A white toy robot wears a domed ABS helmet, and this part is the broad dark band over its crown. 100,000 a year.

Heights and distances count from the helmet's ear axis:
- The dome peaks 37.6 mm up. At 34 mm up it is 18.2 mm ahead and 23.2 mm to each side; at 28 mm, 28.2 and 33 mm; at 20 mm, 36.6 and 39.8 mm.
- The helmet's rear edge is 21.6 mm behind the axis. A raised bead on its brow ends 18.7 mm up. The band must stay between the two.
- Two holes of 2.6 mm go down through the 1.8 mm wall on the centreline, 16 mm ahead and 12 mm behind. Nothing may stick out inside.
- A child may lean on it with 50 N.
- It should look like a panel with a border along both sides, and a fingernail mustn't lift it.

A thin band on a dome must lie close all over, or 50 N would flex it and a nail would find its edge. I mould it in black ABS to the dome's own curve, less 0.08 mm for cement, so the load passes straight into the helmet.

It is about 50 mm wide. It runs from 21 mm behind the axis, just short of the helmet's edge, over the top and down the front to 18.8 mm up, just above the bead. Along each side a border 4 mm wide stands 1 mm off the helmet; the panel between them stands 1.4 mm off. That gives the bordered look with low side edges.

Two 2.4 mm pegs locate it in both directions and stop it from turning. They end 0.3 mm short of the wall's inner face. The mould opens straight up, along the pegs. It parts along the middle of the upright side and rear edges. At the front the band ends in a level face, and there it parts along that face's outer edge, so that the upper half has no steel under the band.

The model, in FreeCAD:

```python
"""Crown stripe. The helmet's ear axis lies at x = 0, z = 211, and the robot faces -x."""

import FreeCAD as App
import Part
from FreeCAD import Vector
from math import copysign, cos, dist, pi, sin

WALL = 1.8
SECTIONS, RING_POINTS = 26, 32  # of a sculpted body
GLUE_GAP = 0.08
TRIM_T, PEG_D = 1.4, 2.4
HELMET_ROWS = ((186, -46, 42, 45.6, 2.9), (200, -45.4, 40.5, 45.2, 2.8), (211, -44.6, 39.6, 45, 2.65), (222, -42.2, 38.2, 43.8, 2.45), (231, -36.6, 35.2, 39.8, 2.3),
               (239, -28.2, 29, 33, 2.2), (245, -18.2, 20.2, 23.2, 2.15), (247.8, -9, 10.6, 12, 2.05), (248.6, -2.4, 3.6, 3.4, 2))
CROWN_Z, CROWN = 229.8, [(-45, -24, 0), (-5, -25.5, 0), (21, -24.5, 3), (21, 24.5, 3), (-5, 25.5, 0), (-45, 24, 0)]
CROWN_BORDER, CROWN_BORDER_T = 4, 1
CROWN_PEGS = ((-16, 0), (12, 0))


def prism(points, start, end):
    """An outline with corners (x, y, radius), pushed from height start to height end."""
    corners = [Vector(x, y, start) for x, y, r in points]
    body = Part.Face(Part.makePolygon(corners + corners[:1])).extrude(Vector(0, 0, end - start))
    for x, y, r in points:
        if r:
            middle = Vector(x, y, (start + end) / 2)
            body = body.makeFillet(r, [e for e in body.Edges if (e.CenterOfMass - middle).Length < 0.01])
    return body


def skin(rows, grow=0.0):
    """A smooth body through rows (height, low, high, depth, fullness), its surface moved outward by grow.
    Fullness 2 is an ellipse, 4 a rounded box."""
    steps = [dist(a[:3], b[:3]) for a, b in zip(rows, rows[1:])]
    rates = [[(v - u) / h for u, v in zip(a, b)] for a, b, h in zip(rows, rows[1:], steps)]
    slopes = [rates[0], *([2 * p * q / (p + q) if p * q > 0 else 0 for p, q in zip(a, b)] for a, b in zip(rates, rates[1:])), rates[-1]]

    def point(s, angle):
        k = 0
        while k < len(steps) - 1 and s > steps[k]:
            s, k = s - steps[k], k + 1
        t, h = s / steps[k], steps[k]
        along, low, high, depth, n = [(1 + 2 * t) * (1 - t) ** 2 * a + t * (1 - t) ** 2 * h * p + t * t * (3 - 2 * t) * b + t * t * (t - 1) * h * q
                                      for a, b, p, q in zip(rows[k], rows[k + 1], slopes[k], slopes[k + 1])]
        r = (abs(cos(angle)) ** n + abs(sin(angle)) ** n) ** (-1 / n)
        return Vector((low + high + (high - low) * r * sin(angle)) / 2, depth * r * cos(angle), along)

    sections = []
    for i in range(SECTIONS):
        s, ring = sum(steps) * i / (SECTIONS - 1), []
        for j in range(RING_POINTS):
            angle = 2 * pi * j / RING_POINTS
            up = point(s + 1, angle) - point(s - 1, angle)
            around = point(s, angle + 0.02) - point(s, angle - 0.02)
            ring.append(point(s, angle) + up.cross(around).normalize() * grow)
        if i in (0, SECTIONS - 1):
            ring = [Vector(p.x, p.y, ring[RING_POINTS // 4].z) for p in ring]
        curve = Part.BSplineCurve()
        curve.interpolate(Points=ring, PeriodicFlag=True, Parameters=[float(j) for j in range(RING_POINTS + 1)])
        sections.append(Part.Wire([curve.toShape()]))
    return Part.makeLoft(sections, True, False, False, 8)


def helmet_skin(grow=0.0):
    return skin(HELMET_ROWS, grow)


crown = prism(CROWN, CROWN_Z, 255)
raised = prism([(x, y - copysign(CROWN_BORDER, y), r) for x, y, r in CROWN], CROWN_Z, 255)

# The border is lower than the middle of the stripe
border_space = crown.cut(raised).cut(helmet_skin(CROWN_BORDER_T))
stripe = helmet_skin(TRIM_T).common(crown).cut(border_space)
stripe = stripe.cut(helmet_skin(GLUE_GAP))

peg_top, peg_bottom = helmet_skin(TRIM_T / 2), helmet_skin(0.3 - WALL)
for x, y in CROWN_PEGS:
    peg = Part.makeCylinder(PEG_D / 2, 255 - 238, Vector(x, y, 238))
    stripe = stripe.fuse(peg.common(peg_top).cut(peg_bottom))

result = stripe
Part.show(result)
```
